This part closes a farm drone's frame from below against hosing and carries its electrics; x and y run from the frame's middle, z up from the beams' underside. The opening is 268 x 340 mm between beams 20 mm wide, clamps cut its corners along |x| + |y| = 262, a 6 mm foam tape seals when squeezed to 4, and M4 rivet nuts with heads 0.5 mm high sit at (±144, ±40) and (0, ±180). It holds boards at z = 8 by holes at (-90 ±33, ±45) and (±51, -128 ±19), busbar ends at (18, -53, 28) and (-18, -78, 10), a 30 mm pillar, held from below by an M5 screw, at (-44, 29) with its top at z = 33, an M20 socket at (92, 20) and 5 mm tie stems at (±92, ±102); two battery sockets lie within |x| = 42 to 90 from y = 94 to the beam at y = 170, and reach down to z = 1, or to z = 8 within 9 mm of that beam; the bars carry 48 V and up to 700 A, so it must not feed a fire, and 4,000 are needed a year.

With that much current inside, the plastic has to put itself out, so I take a V0 grade of PC-ABS and mould the whole tray in one piece.

A 2.5 mm plate closes the opening. Ears reach out over the beams to the six nuts, with shallow recesses for their heads. A 7 mm skirt stands up inside the opening, 4 mm from the beams, and that gap squeezes the foam by a third. The corners are cut at 45° to pass the clamps.

Every board and busbar end gets its own boss at the height it needs, with a pilot hole for a 2.9 mm tapping screw, so no loose spacers are needed. Left solid, the tall boss at (18, -53) would be up to 6.7 mm thick for 18 mm below its pilot hole, on a 2.5 mm plate, so it would sink and might hold voids. A 3 mm core from below, up to z = 16, leaves walls of 1.7 to 1.9 mm, and 2 mm of plastic under the pilot hole keeps water out. The pillar stands on a 3 mm pad. Ribs 1.6 mm thick and 4.5 mm high run both ways and stiffen the plate below the boards. Three 4 mm holes along the middle drain any water that still gets in. With unbroken ribs they would empty only three of the 13 cells that ribs and skirt close off. The other ten would hold up to 4.5 mm of water, and the battery sockets would stand 3.5 mm deep in the one at the rear. So the ribs have gaps 6 mm wide, down to the plate, at (±33, -126), (±33, -72), (±33, 0), (±33, 72) and (0, ±86), which lead every cell to a drain.

Open from below, the drains would let a hose jet straight in at the bare bars. So each has a splash cap under the plate, 16 mm across and 3 mm below it, on four feet that leave its sides open for the water to run out. To get through, a jet must climb the plate's 2.5 mm within the 4 mm hole, so it would have to pass the cap's level within 6.8 mm of the middle, and the cap reaches 8. The tray's mould can't form the caps, as they lie under the plate. They are moulded apart from the same V0 plastic, 12,000 a year, and glued on; the model shows them in place.

CAD program (build123d, mm):

```python
"""Belly cover."""

import math
from build123d import *

def tan(degrees):
    return math.tan(math.radians(degrees))


def four(x, y):
    return [(-x, -y), (x, -y), (x, y), (-x, y)]


def both_sides(half):
    """An outline from its +x half."""
    return [*half, *[(-c[0], *c[1:]) for c in reversed(half) if c[0]]]


X = Vector(1, 0, 0)
Z = Vector(0, 0, 1)
SIDES = (1, -1)
CLEAR = {3: 3.4, 4: 4.5, 5: 5.5, 6: 6.6, 8: 8.2}  # clearance holes by thread
PILOT = {2.9: 2.3, 4.2: 3.3}  # pilot holes by tapping screw
RIVET_NUT_D, LOW_HEAD = {4: 6, 5: 7, 6: 9}, 0.5  # holes by blind rivet nut, and the height of a low head
DRAFT = 1
ARM_Z = 630
BEAM_W = 20
BEAM_H = 60
BEAM_BOTTOM = ARM_Z - BEAM_H / 2
SIDE_X = 144
CROSS_Y = 180
CROSS_HALF = SIDE_X - BEAM_W / 2
COVER_SCREW_Y = 40
COVER_T = 2.5
GASKET_GAP = 4
SKIRT_H = 7
SKIRT_WALL = 2
COVER_EAR = 14
COVER_X, COVER_Y, COVER_CORNER = CROSS_HALF - GASKET_GAP, CROSS_Y - BEAM_W / 2 - GASKET_GAP, 39.5
DRAIN_YS = (-72, 30, 72)
CAP_D, CAP_T, CAP_GAP = 16, 2, 3  # splash caps under the drains
RIB_GAP, RIB_GAPS = 6, [*[(s * 33, y) for s in SIDES for y in (-126, -72, 0, 72)], (0, -86), (0, 86)]  # they lead every cell to a drain
BOSS_CORE_D, BOSS_CORE_TOP = 3, 16
NOSE_HALF = 85
BUSBAR_T = 5
BUSBAR_X = 18
BUSBAR_L = 192
BUSBARS = [(1, 129, 628), (-1, 104, 610)]  # plus and minus: side, y of the head, underside
BUSBAR_TAPS = (-50, -72, -100, -126, -164)
BUSBAR_FOOT = 10 - BUSBAR_L
BOARD_Z, OUTLET_AT, OUTLET_THREAD = BEAM_BOTTOM + 8, (92, 20), 20
FUSE_PITCH = 62
PILLAR_D = 13
PILLAR_H = 30
FUSE_AT = Vector(BUSBAR_X, BUSBARS[0][1] + BUSBAR_TAPS[2], BUSBARS[0][2] + BUSBAR_T)
PILLAR_AT = FUSE_AT - X * FUSE_PITCH
ROOT_TIE = (92, 102)
TIE_STEM = 5
POWER_AT = (-90, 0)
POWER_POSTS = four(33, 45)
HUB_AT = (0, -128)
HUB_POSTS = four(51, 19)


def outline(corners, plane=Plane.XY, inset=0):
    """A polygon of (x, y) or (x, y, corner radius)."""
    with BuildSketch(plane) as sketch:
        Polygon(*[c[:2] for c in corners], align=None)
        for x, y, radius in (c for c in corners if len(c) > 2):
            fillet(sketch.vertices().sort_by_distance((x, y, 0))[0], radius)
        if inset:
            offset(amount=-inset, kind=Kind.INTERSECTION)
    return sketch.sketch


def pad(w, h, radius, plane=Plane.XY, centre=(0, 0), turn=0):
    with BuildSketch(plane) as sketch, Locations(centre):
        RectangleRounded(w, h, radius, rotation=turn) if radius else Rectangle(w, h, rotation=turn)
    return sketch.sketch


def drafted(sketch, amount, draft, mode=Mode.ADD):
    """An extrusion whose sides lean in by the draft."""
    for face in sketch.faces():
        way = face.normal_at() * math.copysign(1, amount)
        prism = Solid.extrude(face, way * abs(amount))
        sides = prism.faces().filter_by(lambda f: abs(f.normal_at().dot(way)) < 0.5)
        add(prism.draft(sides, Plane(face.center(), z_dir=way), draft), mode=mode)


def post(foot, d, length, draft=0, way=Z, mode=Mode.ADD):
    """A round boss that narrows from its foot by the draft."""
    plane = Plane(foot, z_dir=way)
    add(Solid.make_cone(d / 2, d / 2 - length * tan(draft), length, plane) if draft else Solid.make_cylinder(d / 2, length, plane), mode=mode)


def bore(mouth, d, depth, draft=0, way=-Z):
    post(mouth, d, depth, draft, way, Mode.SUBTRACT)


def screw_boss(x, y, z, height, screw, way=Z):
    post((x, y, z), 2.3 * screw, height, DRAFT, way)
    bore(Vector(x, y, z) + way * height, PILOT[screw], min(height + 0.5, round(3.4 * screw)), way=-way)


def over_rivet_nut(mouth, depth, way):
    """A hole for M4, with room for the nut's low head."""
    bore(mouth, CLEAR[4], depth, way=way)
    bore(mouth, RIVET_NUT_D[4] + 2, LOW_HEAD, way=way)


COVER_SCREWS = [*four(SIDE_X, COVER_SCREW_Y), (0, -CROSS_Y), (0, CROSS_Y)]
POWER_SCREWS = [(POWER_AT[0] + x, POWER_AT[1] + y) for x, y in POWER_POSTS]
HUB_BOARD_SCREWS = [(HUB_AT[0] + x, HUB_AT[1] + y) for x, y in HUB_POSTS]
COVER_FRONT = [(COVER_X - COVER_CORNER, -COVER_Y), (COVER_X, COVER_CORNER - COVER_Y), (COVER_X, COVER_Y - COVER_CORNER)]
BELLY_PLAN = both_sides([*COVER_FRONT, (COVER_X - COVER_CORNER, COVER_Y)])


def cover_blank(plan, up):
    """A plate with ears on the beams and a skirt between them; z = 0 is the beams' face."""
    with BuildPart() as cover:
        drafted(outline(plan), -up * SKIRT_H, DRAFT)
        drafted(outline(plan, inset=SKIRT_WALL), -up * SKIRT_H, -DRAFT, Mode.SUBTRACT)
        extrude(outline(plan), up * COVER_T)
        extrude(pad(2 * SIDE_X + BEAM_W, 132, 4), up * COVER_T)
        extrude(pad(COVER_EAR, 2 * CROSS_Y + COVER_EAR, 4), up * COVER_T)
        if up > 0:
            extrude(pad(2 * NOSE_HALF, 2 * BEAM_W, 0, centre=(0, BEAM_W / 2 - CROSS_Y)), COVER_T)
        for x, y in COVER_SCREWS:
            over_rivet_nut((x, y, 0), COVER_T, Z * up)
    return cover.part


pillar_foot = PILLAR_AT.Z - PILLAR_H - BEAM_BOTTOM
with BuildPart() as cover:
    add(cover_blank(BELLY_PLAN, -1))
    for y in (-86, -58, 58, 86):
        drafted(pad(2 * COVER_X - SKIRT_WALL, 1.6, 0, centre=(0, y)), 4.5, DRAFT)
    for s in SIDES:
        drafted(pad(1.6, 254, 0, centre=(s * 33, -38)), 4.5, DRAFT)
    for x, y in RIB_GAPS:
        drafted(pad(RIB_GAP, RIB_GAP, 0, centre=(x, y)), SKIRT_H, -DRAFT, Mode.SUBTRACT)
    for x, y in POWER_SCREWS + HUB_BOARD_SCREWS:
        screw_boss(x, y, 0, BOARD_Z - BEAM_BOTTOM, 2.9)
    for s, y, z in BUSBARS:
        screw_boss(s * BUSBAR_X, y + BUSBAR_FOOT, 0, z - BEAM_BOTTOM, 2.9)
    bore((BUSBAR_X, BUSBARS[0][1] + BUSBAR_FOOT, -COVER_T), BOSS_CORE_D, COVER_T + BOSS_CORE_TOP, 0.5, Z)  # cores the tall boss from below
    post((PILLAR_AT.X, PILLAR_AT.Y, 0), PILLAR_D - 2, pillar_foot, DRAFT)
    bore((PILLAR_AT.X, PILLAR_AT.Y, pillar_foot), CLEAR[5], pillar_foot + COVER_T)
    for y in DRAIN_YS:
        bore((0, y, 0), 4, COVER_T)
        for dx, dy in four(4, 4):  # the splash cap's feet; it is moulded apart and glued on
            post((dx, y + dy, -COVER_T - CAP_GAP), 3, CAP_GAP, DRAFT)
        post((0, y, -COVER_T - CAP_GAP), CAP_D, CAP_T, way=-Z)
    bore((*OUTLET_AT, 0), OUTLET_THREAD + 0.4, COVER_T)
    for x, y in four(*ROOT_TIE):
        bore((x, y, 0), TIE_STEM, COVER_T)

result = cover.part
```
